Design a puncture-proof tyre for a wagon's motor wheel, for paths and short grass. The axle must stand 82.5 mm above the ground. The wheel carries 300 N and drives with up to 14 N m.

Datum is the hub's middle plane, plus toward its cover. The hub is 126 mm across at +29 and tapers to 124.3 at −32.5. Round its middle runs a groove 5 wide with a floor of 122.6 diameter. Six round lugs stand on a 64.5 radius from +9 to +29; they are 9 across at +29 and taper to 8 at +9. The cover and its screw heads carry on above them to +36.5.

The fork's legs are 100.4 apart, centred on the datum, and its crown is 91.5 above the axle. The tyre must go on by hand tools and stay on without glue. Quantity: 4,000 a year.

Puncture-proof means solid, and at 300 N some 20 mm of natural rubber gives enough cushion. The tyre is 165 mm across and 90 wide, which leaves 5.2 mm to each fork leg. The tread is slightly crowned, with 12 mm shoulders, so that it scrubs less in turns.

It holds by stretch. The bore is moulded at 123.2 mm in the middle, where the hub measures 125.2, so it goes on 1.6 % tight. A 5 mm rib drops into the hub's groove and stops it creeping sideways. The mould parts at that rib, and the bore widens from there toward the cover.

Stretch alone shouldn't carry the torque. Six pockets, 8.4 mm across for the 9 mm lugs, grip them: 14 N m is only 36 N a lug. The pockets run out to the cover side. The tyre is pushed on from the other side, and the cover's screws stay within reach.

The model, in CadQuery:

```python
"""Drive tyre."""

from math import radians, tan
import cadquery as cq

DRIVE_D = 165
DRIVE_W = 90
DRIVE_SHOULDER = 12
HUB_D = 126
HUB_RIM = 29
HUB_DRAFT = 0.8
COVER_SCREWS = 6
COVER_SCREW_R = 64.5
EAR_R = 4.5
EAR_L = 20
COVER_T = 3.5
TYRE_FIT, TYRE_GRIP, TYRE_KEY_W, HUB_KEY_D = 0.978, 0.3, 5, 122.6


def turned(*profile):
    """Round piece, from the (radius, z) corners of its half section."""
    return cq.Workplane("XZ").polyline(profile).close().revolve(360, (0, 0, 0), (0, 1, 0))


def tyre_key(d):
    """The tyre's rib that lies in the groove round a hub"""
    r, z = d / 2, TYRE_KEY_W / 2
    return turned((r, -z), (r + 3, -z), (r + 3, z), (r, z))


def tyre_body(d, width, shoulder):
    """Solid tyre: a slightly crowned tread and round shoulders."""
    section = (
        cq.Sketch()
        .segment((0, width / 2), (0, -width / 2))
        .segment((d / 2 - 2, -width / 2))
        .arc((d / 2 - 2, -width / 2), (d / 2, 0), (d / 2 - 2, width / 2))
        .close()
        .assemble()
        .vertices(">X")
        .fillet(shoulder)
    )
    return cq.Workplane("XZ").placeSketch(section).revolve(360, (0, 0, 0), (0, 1, 0))


def make_drive_tyre():
    """Its bore is drawn as moulded; it is stretched onto the hub."""
    face, r, end = HUB_RIM + COVER_T, TYRE_FIT * HUB_D / 2, DRIVE_W / 2
    rim_r = (HUB_D - TYRE_GRIP) / 2
    seat = turned(
        (0, -end),
        (r + (end - face) * tan(radians(4)), -end),
        (r, -face),
        (r, 0),
        (r + HUB_RIM * tan(radians(HUB_DRAFT)), HUB_RIM),
        (rim_r, HUB_RIM),
        (rim_r + (end - HUB_RIM) * tan(radians(4)), end),
        (0, end),
    )

    # the hub's ears drive it
    ear_r = EAR_R - TYRE_GRIP
    ear = turned(
        (0, HUB_RIM - EAR_L),
        (ear_r - EAR_L * tan(radians(1.5)), HUB_RIM - EAR_L),
        (ear_r, HUB_RIM),
        (ear_r + (end - HUB_RIM) * tan(radians(2)), end),
        (0, end),
    ).val()
    ears = (
        cq.Workplane("XY")
        .polarArray(COVER_SCREW_R, 0, 360, COVER_SCREWS)
        .eachpoint(lambda loc: ear.moved(loc))
    )

    return (
        tyre_body(DRIVE_D, DRIVE_W, DRIVE_SHOULDER)
        .cut(seat)
        .cut(ears)
        .union(tyre_key(TYRE_FIT * HUB_KEY_D))
    )


result = make_drive_tyre()
```
